- Closes the left side of a sheet-steel control box on a robot and holds its connectors; 100 a year.
- Datum: middle of the open side, 162 x 75 mm over the outside of the steel (1 mm sheet, double at the end walls); u rearward, v up, depth inward from the steel edges.
- End walls inside lie at u ±79. Screws of 2.9 mm enter through them 7 mm deep, at v 24.5 in front and v 2.5 at the rear.
- Two 16 mm threaded sockets at (-28, 15) and (2, 13), with nuts behind.
- A snap-in socket at (57, -11): 10 x 8 mm hole, wall 2.5 mm.
- Fourteen arm leads of 4 mm enter round (-53, 14) and need strain relief by a cable tie.
- The electronics plate's edge lies 2.5 mm inside the opening, its top at v -34.5. It slides in from the far side and must be held down here.

This side needs screw lugs, a cable shelf and a hold-down on one piece. A mould for 100 a year would not pay, so it is printed in nylon powder and dyed black.

The wall is 2.5 mm, as the snap-in socket requires, inside a raised rim 2 mm high. The rim overhangs the steel by 1 mm and hides its cut edges. A lip 3 mm deep enters the box with 0.3 mm of play at each end; the screw lugs bear on the end walls and locate the panel.

Two lugs, 9 mm thick and 13 mm deep, take the thread-forming screws in 2.3 mm holes.

The leads pass a 28 x 18 mm slot with rounded corners. Below it a shelf reaches 12 mm inward, and the tie goes round shelf and leads, so a pull ends there and not at the board.

A 60 mm ledge reaches 9 mm in, 0.2 mm above the electronics plate. It holds that edge without a screw, which could not be reached from the other side.

The wall has no openings but those for the three sockets and the leads; any other would only leave the box open there.

The part in FreeCAD (millimetres):

```python
"""Socket panel. x is u and y is v; z points outward, so depths into the box are negative."""

import math

import FreeCAD as App
import Part
from FreeCAD import Vector

LEFT = 1
SHEET, SKIN = 2, 1  # aluminium brackets and plates; steel shells
PILOT = {2.2: 1.7, 2.9: 2.3}  # for thread-forming screws in nylon
BOX_L = 162
BOX_H = 75
BOX_SCREW_IN = 7
BOX_SCREW_H = {-1: 40, 1: 62}  # rear and front, from the box's underside
PANEL_T, PANEL_RIM, LUG = 2.5, 2, 13
SOCKET_ATS, SOCKET_THREAD, USB_AT = ((-28, 15), (2, 13)), 16, (57, -11)  # GX16 sockets
LEAD_SLOT = ((-53, 14), 28, 18)
SHELF_T, SHELF_L = 3, 12  # behind the slot, the arms' leads are tied to a shelf


def outline(x0, x1, y0, y1, z, r):
    """A level rectangle with its corners rounded by r."""
    up = Vector(0, 0, 1)
    return Part.Wire([
        Part.makeLine(Vector(x0 + r, y0, z), Vector(x1 - r, y0, z)),
        Part.makeCircle(r, Vector(x1 - r, y0 + r, z), up, 270, 360),
        Part.makeLine(Vector(x1, y0 + r, z), Vector(x1, y1 - r, z)),
        Part.makeCircle(r, Vector(x1 - r, y1 - r, z), up, 0, 90),
        Part.makeLine(Vector(x1 - r, y1, z), Vector(x0 + r, y1, z)),
        Part.makeCircle(r, Vector(x0 + r, y1 - r, z), up, 90, 180),
        Part.makeLine(Vector(x0, y1 - r, z), Vector(x0, y0 + r, z)),
        Part.makeCircle(r, Vector(x0 + r, y0 + r, z), up, 180, 270),
    ])


def block(x0, x1, y0, y1, z0, z1, r=0):
    """A box between the limits, its upright edges rounded by r."""
    if r:
        return Part.Face(outline(x0, x1, y0, y1, z0, r)).extrude(Vector(0, 0, z1 - z0))
    return Part.makeBox(abs(x1 - x0), y1 - y0, z1 - z0, Vector(min(x0, x1), y0, z0))


def box_panel(side):
    """Rim, locating lip and two screw lugs; z = 0 bears on the shells' ends."""
    x, y = BOX_L / 2, BOX_H / 2
    inner = x - 2 * SKIN
    body = block(-x - 1, x + 1, -y - 1, y + 1, 0, PANEL_T + PANEL_RIM, 5)
    draft = PANEL_RIM * math.tan(math.radians(35))
    recess = Part.makeLoft([
        outline(-x + 2, x - 2, -y + 2, y - 2, PANEL_T + PANEL_RIM, 3),
        outline(-x + 2 + draft, x - 2 - draft, -y + 2 + draft, y - 2 - draft, PANEL_T, 3 - draft),
    ], True, True)
    body = body.cut(recess)
    lip = block(-inner + 0.3, inner - 0.3, -y + 5, y - SKIN - 0.3, -3, 0, 3)
    lip = lip.cut(block(-inner + 2.3, inner - 2.3, -y, y - SKIN - 2.3, -3, 0))
    body = body.fuse(lip)
    for s in (-1, 1):
        screw = BOX_SCREW_H[-s * side] - y
        body = body.fuse(block(s * (inner - 9), s * inner, screw - 5, screw + 5, -LUG, 0))
        body = body.fuse(block(s * 72, s * 62, -y + SKIN + 0.2, -y + 4, -3, 0))
        body = body.cut(Part.makeCylinder(PILOT[2.9] / 2, x, Vector(0, screw, -BOX_SCREW_IN), Vector(s, 0, 0)))
    return body.removeSplitter()


def slot(at, length, width, r=3):
    return block(at[0] - length / 2, at[0] + length / 2, at[1] - width / 2, at[1] + width / 2, -5, 10, r)


x, y = USB_AT
catch = -BOX_H / 2 + SKIN + SHEET + 0.2
panel = box_panel(LEFT)
panel = panel.cut(slot(*LEAD_SLOT))
(middle, level), length, width = LEAD_SLOT
panel = panel.fuse(
    block(middle - length / 2, middle + length / 2, level - width / 2 - SHELF_T, level - width / 2, -SHELF_L, 0)
)
for u, v in SOCKET_ATS:
    panel = panel.cut(Part.makeCylinder((SOCKET_THREAD + 0.3) / 2, 40, Vector(u, v, -20)))
panel = panel.cut(block(x - 5, x + 5, y - 4, y + 4, -5, 10))
panel = panel.fuse(block(-30, 30, catch, catch + 3, -9, 0))  # holds down the edge of the electronics plate

result = panel.removeSplitter()
Part.show(result)
```
